A small air cylinder is clamped to a machine bracket by one nut on its threaded nose. Measure from the bracket face that the cylinder seats against.

- Nose: aluminium, M22x1.5, ending at 22 mm.
- Bracket: steel plate 4 to 6 mm thick, with a hole of 22.1 to 22.5 mm. The nut bears on its far side.
- The nut must stay on the nose's thread, so there are 16 mm for it behind the thickest plate.
- Neighbouring machine parts leave a 40 mm circle round the axis.
- The joint must hold end blows of about 1.9 kN, 40 times a minute, without working loose.
- It is turned with an ordinary open spanner, in damp and dusty places that are wiped with detergent.

Yearly need: 20,000.

At 20,000 a year a hexagon with a hole is best cold formed, then threaded. C10C is soft enough to form, and nickel plating protects it, though a deep scratch will rust.

The nut is 29 mm across flats, so its corners reach 33.5 mm, inside the 40 mm circle. It is 7 mm high, which leaves 9 mm of nose free behind a 6 mm plate.

I would tighten it to 40 Nm: 40 / (0.2 x 0.022) = 9.1 kN of clamp, well above the 1.9 kN blow. A washer face, 27 mm across and 0.5 mm high, keeps the hexagon's corners off the bracket. Outside the 22.6 mm thread mouth it bears on 171 mm², so the pressure is 53 MPa. On the other side a 30 degree cone takes the corners off. Both thread mouths are countersunk so the nut starts easily.

The part in FreeCAD (millimetres):

```python
"""Mounting nut. z = 0 is its outer face; +z points to the bracket, on which the washer face at z = 7 bears."""

from math import cos, radians, sin, tan

import FreeCAD as App
import Part
from FreeCAD import Vector

EDGE = 0.3  # countersink at the thread's mouths, beyond the thread on each side
NOSE_D = 22
NUT_AF, NUT_H, NUT_CROWN_D, NUT_CHAMFER = 29, 7, 26, 30
WASHER_FACE_D, WASHER_FACE_H = 27, 0.5


def band(outer, inner, z, width):
    """A plain ring, to cut a groove or step."""
    ring = Part.makeCylinder(outer / 2, width, Vector(0, 0, z))
    return ring.cut(Part.makeCylinder(inner / 2, width, Vector(0, 0, z)))


def hexagon(across_flats, thread, height):
    radius = across_flats / 2 / cos(radians(30))
    corners = [Vector(radius * cos(radians(a)), radius * sin(radians(a)), 0) for a in range(0, 360, 60)]
    profile = Part.Face(Part.makePolygon(corners + corners[:1]))
    body = profile.extrude(Vector(0, 0, height))

    # 90 degree countersinks at both ends of the bore
    sink = thread / 2 + EDGE
    body = body.cut(Part.makeCone(sink, 0, sink))
    body = body.cut(Part.makeCone(sink, 0, sink, Vector(0, 0, height), Vector(0, 0, -1)))
    return body.cut(Part.makeCylinder(thread / 2, height))


def crown(face_d):
    """The cone that takes a nut's corners off, to keep what lies inside it."""
    return Part.makeCone(face_d / 2, face_d, face_d / 2 * tan(radians(NUT_CHAMFER)))


part = hexagon(NUT_AF, NOSE_D, NUT_H)
part = part.common(crown(NUT_CROWN_D))
part = part.cut(band(2 * NUT_AF, WASHER_FACE_D, NUT_H - WASHER_FACE_H, WASHER_FACE_H))

result = part.removeSplitter()
Part.show(result)
```
